- The magnet body of a spring-applied brake. Its coil must pull a flat steel armature 0.12 mm on to its face and hold it against 134 N of spring force.
- Datum: the shaft axis and the front seating face. The armature's side lies 20 mm behind that face.
- The housing has a 20 mm centring bore and a floor 3.5 mm thick. Three M3 x 10 countersunk screws come through it at radius 22 mm, at 0, 120 and 240 degrees. The housing's seat is 51 mm across.
- A shaft of 7.8 mm turns through the middle.
- The wound bobbin has a 23.1 mm bore, is 37.8 mm across and 16.2 mm long. Two 1.1 mm leads leave at 0 degrees, at the armature's side, under a tongue of the bobbin that is 3.4 mm wide and reaches 2 mm out.
- Six springs, 4 mm across, are 12.1 mm long when the brake is closed.
- Three M3 screws enter 7 mm from the armature's side at radius 22 mm, at 60, 180 and 300 degrees.
- 5,000 a year.

The cup has to carry flux, and its round form with one deep groove can be pressed from iron powder almost finished. So it is sintered, then drilled and tapped from both sides, and its pole faces are ground.

The groove runs from 23 to 38 mm and is 16.5 deep, which sinks the bobbin 0.3 mm below the face. The inner pole, from the 10 mm bore to 23 mm, has 337 mm². Holding 134 N needs about 0.8 T there, or 0.27 mWb. The 3.5 mm floor passes it through π × 23 × 3.5 = 253 mm², at 1.1 T.

The springs sit in six pockets of 4.2 mm, 12 deep, in the middle of the outer wall, with 0.9 mm of metal on each side. The screw holes share their circle. A slot 4 wide and 3 deep takes the leads and the bobbin's tongue, and a 19.9 mm spigot centres the cup.

CAD program (build123d, mm):

```python
"""Brake cup."""

import math
from build123d import *

M3_CORE = 2.5
CUP_D, CUP_LEN, CUP_BORE, CUP_SPIGOT_D, CUP_SPIGOT_H = 50, 20, 10, 20, 2
GROOVE_IN = 23
GROOVE_OUT = 38
GROOVE_DEEP = 16.5
BRAKE_CIRCLE_R, CUP_TAP, CUP_DRILL, LEAD_SLOT_W, LEAD_SLOT_DEEP = 22, 8, 10, 4, 3
SPRINGS = 6
POCKET_D = 4.2
POCKET_DEEP = 12
CUP_SCREW_TURN = 0
SPACER_TURN = 60
SPRING_TURN = 30
TOP = (Align.CENTER, Align.CENTER, Align.MAX)


def polar(r, angle):
    return r * math.cos(math.radians(angle)), r * math.sin(math.radians(angle))


def ring_of(r, count, start=0):
    return [polar(r, start + 360 * k / count) for k in range(count)]


CUP_HOLES, SPACER_HOLES = ring_of(BRAKE_CIRCLE_R, 3, CUP_SCREW_TURN), ring_of(BRAKE_CIRCLE_R, 3, SPACER_TURN)
POCKETS = ring_of(BRAKE_CIRCLE_R, SPRINGS, SPRING_TURN)


def level(z):
    return Plane.XY.offset(z)


with BuildPart() as cup:
    with BuildSketch(Plane.XZ):
        bore, spigot, floor = CUP_BORE / 2, CUP_SPIGOT_D / 2 - 0.05, CUP_LEN - GROOVE_DEEP
        Polygon((bore, -CUP_SPIGOT_H), (spigot, -CUP_SPIGOT_H), (spigot, 0), (CUP_D / 2, 0), (CUP_D / 2, CUP_LEN), (GROOVE_OUT / 2, CUP_LEN),
                (GROOVE_OUT / 2, floor), (GROOVE_IN / 2, floor), (GROOVE_IN / 2, CUP_LEN), (bore, CUP_LEN), align=None)
    revolve(axis=Axis.Z)
    with Locations(level(CUP_LEN)):
        with Locations(*POCKETS):
            Hole(POCKET_D / 2, POCKET_DEEP)
        with Locations(*SPACER_HOLES):
            CounterBoreHole(M3_CORE / 2, 3 / 2, CUP_TAP, CUP_DRILL)
        with Locations((BRAKE_CIRCLE_R, 0)):
            Box(10, LEAD_SLOT_W, LEAD_SLOT_DEEP, align=TOP, mode=Mode.SUBTRACT)
    with Locations(*[Location((x, y, 0), (180, 0, 0)) for x, y in CUP_HOLES]):
        CounterBoreHole(M3_CORE / 2, 3 / 2, CUP_TAP, CUP_DRILL)

result = cup.part
```
